This part carries a drone's camera ball from one side and turns with the pan axis. Datum: ball centre, where pan (upright) and tilt (level) axes cross, mm.

- Ball: 112 across, 0.35 kg, with a flat 36 to the side.
- Pan shaft: 30 mm flange facing down at height 63.5. Tilt shaft: the same flange facing outward, 50.5 to the side. Each has four M2.5 threads at 11.5 radius, on the diagonals.
- The pan drive and its seat, 62 across, hang down into this part; the drum above it starts at height 80.
- The tilt drive's 58 mm cap and screw heads stand out to 44.5, its 30.4 mm middle to 46.
- Five 0.75 mm leads run side by side from one hollow shaft to the other.
- Tilt, 30° up to 110° down, must stop just past its limits. A 3 mm pin stands 3 out of the ball's flat, 34.5 from the tilt axis; with the camera level it is 22 ahead and 26 below.

Peak torque is 0.15 N m an axis. Outdoor use; 100 a year.

Both flanges, the clearances and a curved way for the leads have to fit in a thin shape, so I sinter it from nylon powder. At 100 a year there is no mould to pay for, and the duct costs nothing extra.

A 73 mm disc lies 1 mm above the ball, with a 68 mm cup that takes in the pan drive. From it one cheek runs down. Outside it continues the ball's own sphere; inside it clears the flat by 0.6 mm and is hollowed for the tilt drive's cap.

Each flange sits in a shallow seat with 0.3 mm of play a side. Screw heads are sunk, and clamp 3 mm of nylon at the disc and 2 mm at the cheek. The lead duct is 4 mm wide, just enough for five leads abreast. Its floor is thinnest at the corner where the disc's underside meets the cheek's inner face, so that face stands 30 mm from the pan axis (`BRIDGE_X`). At 31 mm the floor would thin to 0.55 mm, too little for sintered nylon; 30 mm leaves a wall of 1.2 mm, and still clears the ball by 1.2 mm.

For the stop, the pin runs in an arc groove that lets the ball go about 5° past each limit. The piece is painted with its seats masked, so that paint does not tilt the axes.

CAD program (OpenSCAD, mm):

```openscad
// Yoke.

$fn = 192;
eps = 0.01;

ARM_ANGLES = [225, 315, 45, 135];  // the diagonals, on which the flanges' screws lie
TILT_RANGE = [-30, 110];  // positive looks down
CLEAR_2_5 = 2.9;  // clearance hole
PRINT_PLAY = 0.3;  // a side, round what sits in a sintered seat
DRUM_Z = 272;
PAN_FACE = -4;  // the drive's seat hangs under the drum, inside the yoke's disc
DRIVE_FLANGE_D = 58;
OUTPUT_Z = 12.5;
OUTPUT_D = 30;
OUTPUT_SCREW_R = 11.5;
CABLE_SLOT = 4;
BALL_Z = 192;
BALL_D = 112;
BALL_FLAT = 36;
TILT_FACE = 38;
RUNNING_GAP = 0.6;
DISC_D = 73;
DISC_Z = 57;
DISC_TOP = 79;
DISC_CUP_D = 68;
CHEEK_TOP = 60.5;
CHEEK_TOP_R = 44.5;
BRIDGE_X = 30;  // leaves a wall of 1.2 under the lead duct
BRIDGE_Z = 44;
STOP_R = 34.5;
STOP_ANGLE = 230;
STOP_SPARE = 4;
STOP_D = 3;
PAN_OUTPUT = DRUM_Z + PAN_FACE - OUTPUT_Z - BALL_Z;
TILT_OUTPUT = TILT_FACE + OUTPUT_Z;
FLIP = [180, 0, 0];
OUTWARD = [0, 90, 0];  // z out along the tilt axis; -x is then up

BALL_R = BALL_D / 2;
CHEEK_X = BALL_FLAT + RUNNING_GAP;
YOKE_SEAT = TILT_OUTPUT + 2;
DISC_SEAT = PAN_OUTPUT - 3;
rim = DRIVE_FLANGE_D / 2 + 1.5;
output_r = OUTPUT_D / 2 + PRINT_PLAY;

function polar(r, angle) = [r * cos(angle), r * sin(angle)];

// An outline in x and z, as thick as width, centred on y = 0.
module slab(points, width) {
    rotate([90, 0, 0])
        linear_extrude(width, center = true)
            polygon(points);
}

// Half section of the yoke's arm about the pan axis: the ball's own curve, then its tangent up to the disc.
module cheek_outline() {
    touch = atan2(CHEEK_TOP, CHEEK_TOP_R) - acos(BALL_R / norm([CHEEK_TOP, CHEEK_TOP_R]));
    steps = 60;
    polygon(concat(
        [for (i = [0:steps]) polar(BALL_R, -90 + (90 + touch) * i / steps)],
        [[CHEEK_TOP_R, CHEEK_TOP], [0, CHEEK_TOP]]
    ));
}

module cheek() {
    intersection() {
        rotate_extrude() cheek_outline();
        slab([
            [CHEEK_X, -BALL_D], [BALL_D, -BALL_D], [BALL_D, BALL_D],
            [BRIDGE_X, BALL_D], [BRIDGE_X, DISC_Z - 8], [CHEEK_X, BRIDGE_Z]
        ], 2 * BALL_D);
    }
}

module cup() {
    rotate_extrude()
        polygon([
            [0, PAN_OUTPUT], [output_r, PAN_OUTPUT], [output_r, PAN_OUTPUT + 2],
            [OUTPUT_D / 2 + 3, PAN_OUTPUT + 2], [OUTPUT_D / 2 + 3, DISC_SEAT],
            [DISC_CUP_D / 2, DISC_SEAT], [DISC_CUP_D / 2, DISC_TOP + eps], [0, DISC_TOP + eps]
        ]);
}

// Radius and height, turned about the tilt axis.
module room() {
    rotate(OUTWARD)
        rotate_extrude()
            polygon([
                [0, BALL_FLAT], [rim, BALL_FLAT], [rim, TILT_FACE + 5.5],
                [rim - 3, TILT_FACE + 7.5], [rim - 9, TILT_OUTPUT - 3],
                [output_r, TILT_OUTPUT - 3], [output_r, TILT_OUTPUT], [0, TILT_OUTPUT]
            ]);
}

module duct() {
    slab([
        [0, PAN_OUTPUT + 3], [0, PAN_OUTPUT - 1.5], [OUTPUT_D / 2 + 3, DISC_SEAT - 0.5],
        [30, DISC_Z + 1.5], [35, 54.5], [CHEEK_X + 1.6, 47], [CHEEK_X + 1.6, 28],
        [TILT_FACE + 6, 10], [TILT_OUTPUT + 0.8, 5], [TILT_OUTPUT + 0.8, 13],
        [49, 23], [45.5, 33], [43, 47], [40, 56], [35, DISC_SEAT - 1],
        [DISC_CUP_D / 2 - 1, DISC_SEAT + 1], [DISC_CUP_D / 2 - 1, PAN_OUTPUT + 3]
    ], CABLE_SLOT);
}

module stop_slot() {
    width = STOP_D + 1;
    depth = 3.3;
    start = STOP_ANGLE + TILT_RANGE[0] - STOP_SPARE;
    sweep = TILT_RANGE[1] - TILT_RANGE[0] + 2 * STOP_SPARE;
    translate([BALL_FLAT, 0, 0])
        rotate([90, 0, 90]) {
            rotate([0, 0, start])
                rotate_extrude(angle = sweep)
                    translate([STOP_R - width / 2, 0])
                        square([width, depth]);
            for (a = [start, start + sweep])
                rotate([0, 0, a])
                    translate([STOP_R, 0, 0])
                        cylinder(d = width, h = depth);
        }
}

module output_screws() {
    for (a = ARM_ANGLES)
        translate(polar(OUTPUT_SCREW_R, a)) {
            cylinder(d = CLEAR_2_5, h = 8, center = true);
            cylinder(d = 5.4, h = 6);
        }
}

module yoke() {
    difference() {
        union() {
            cheek();
            translate([0, 0, DISC_Z])
                cylinder(d = DISC_D, h = DISC_TOP - DISC_Z);
        }
        cup();
        room();
        duct();
        stop_slot();
        translate([YOKE_SEAT, 0, 0]) rotate(OUTWARD) output_screws();
        translate([0, 0, DISC_SEAT]) rotate(FLIP) output_screws();
    }
}

yoke();
```
